We need a cross member for the floor of a small flail machine's engine bay. It stiffens the 2.5 mm belly and carries the front ends of two engine rails.

Measure from the hull's centre line and the belly's upper face. The inner walls' faces are at 354 mm to each side. The rails are 50 mm wide and 25 mm high, and butt against the member's rear face at 29 and 132 mm left of centre. An M10 jack screw, 132 mm left and 36 mm up, pushes the engine rearward to tighten its belt. It must find its thread in this part and reacts with 1.4 kN. The belt passes overhead, so stay below 80 mm.

The bay is hot, oily and dusty. Everything around the part is welded steel. Twenty a year.

The part has to tie floor, walls and rails together and hold one screw. A flat plate on edge does that, laser-cut from 4 mm S355 and welded in. It is 708 mm long, so it reaches both walls and its ends can be welded to them.

I make it 60 mm high. That is stiff against the thin belly and stays 20 mm under the height limit.

The jack screw pushes 11 mm above the rail's top, where the rail no longer supports the plate. That gives 1.4 kN × 11 mm = 15 N m. Over the rail's 50 mm width, 4 mm plate sees about 115 MPa, a third of its yield.

Four millimetres would hold under three turns of an M10 thread. So the plate has a 12.5 mm hole that centres the collar of a weld nut.

The model, in CadQuery:

```python
"""Floor rib. x points left from the hull's centre line, y up from the belly's upper face."""

import cadquery as cq

WALL_X = 354
FLOOR_RIB_H = 60
FLOOR_RIB_T = 4
ENGINE_X = -182
ENGINE_Y = 1612
ENGINE_FEET_X = (-50, -153)
ENGINE_FEET_Y = (-88, 108)
BED_H = 25
BELT_JACK_RISE = 11
ENGINE_BOLTS = [(ENGINE_X - x, ENGINE_Y - y) for x in ENGINE_FEET_X for y in ENGINE_FEET_Y]
BELT_JACK_X = ENGINE_BOLTS[0][0]
WELD_NUT = {6: (11, 5, 8, 0.75), 10: (17, 8, 12.5, 1.15)}  # DIN 929: across flats, height, hole, collar
NUT_HOLE = {d: nut[2] for d, nut in WELD_NUT.items()}


rib = (
    cq.Workplane("XY")
    .rect(2 * WALL_X, FLOOR_RIB_H, centered=(True, False))
    .moveTo(-BELT_JACK_X, BED_H + BELT_JACK_RISE)
    .circle(NUT_HOLE[10] / 2)
    .extrude(FLOOR_RIB_T)
)

result = rib
```
